A quadcopter's landing leg swings 70° on a steel pin, 5.98 mm in diameter, a few times each flight. This bearing part goes into the leg's hinge block, one from each side; the block has an 8.0 mm bore and is 24 mm wide. Two fixed cheeks stand outside it, 32 mm apart, and the leg must stay centred between them with little rattle. In the hardest landing the pin is loaded with 800 N, so each part takes 400 N. Grit and drizzle get in and nobody will oil it. With two legs to an aircraft, 160 are needed a year.

Acetal runs on steel without oil and is quickly turned from rod. The sleeve goes 8 mm into the block, so 400 N spreads over 6 x 8 mm, or 8.3 MPa, well below what acetal stands at rest.

The sleeve is 8.06 mm outside for a press fit in the 8.0 mm bore. Pressing closes the hole by about 0.06 mm, so it is turned to 6.08 and ends near 6.02, which leaves 0.04 mm on the pin.

Between block and cheek there are 4 mm on each side. A flange 12 mm across and 3.9 thick fills this, so the same piece also centres the leg, with 0.1 mm of play a side and no loose washers. The ends are chamfered 0.3 mm; the one on the sleeve leads it into the bore.

The part in OpenSCAD (millimetres):

```openscad
// Bush.

$fn = 96;

PIVOT_D = 6;
BUSH_R = PIVOT_D / 2 + 0.04;
BEAM_GAP = 16;
TRUNNION_Y = 12;
BUSH_D = 8;
BUSH_FLANGE = BEAM_GAP - TRUNNION_Y - 0.1;
BODY_R = BUSH_D / 2 + 0.03;
FLANGE_R = 6;
LENGTH = 8;
CHAMFER = 0.3;

// A half section's points (radius, z)
BUSH = [
    [BUSH_R, -LENGTH],
    [BODY_R - CHAMFER, -LENGTH],
    [BODY_R, -LENGTH + CHAMFER],
    [BODY_R, 0],
    [FLANGE_R, 0],
    [FLANGE_R, BUSH_FLANGE - CHAMFER],
    [FLANGE_R - CHAMFER, BUSH_FLANGE],
    [BUSH_R + CHAMFER, BUSH_FLANGE],
    [BUSH_R, BUSH_FLANGE - CHAMFER]
];

rotate_extrude()
    polygon(BUSH);
```
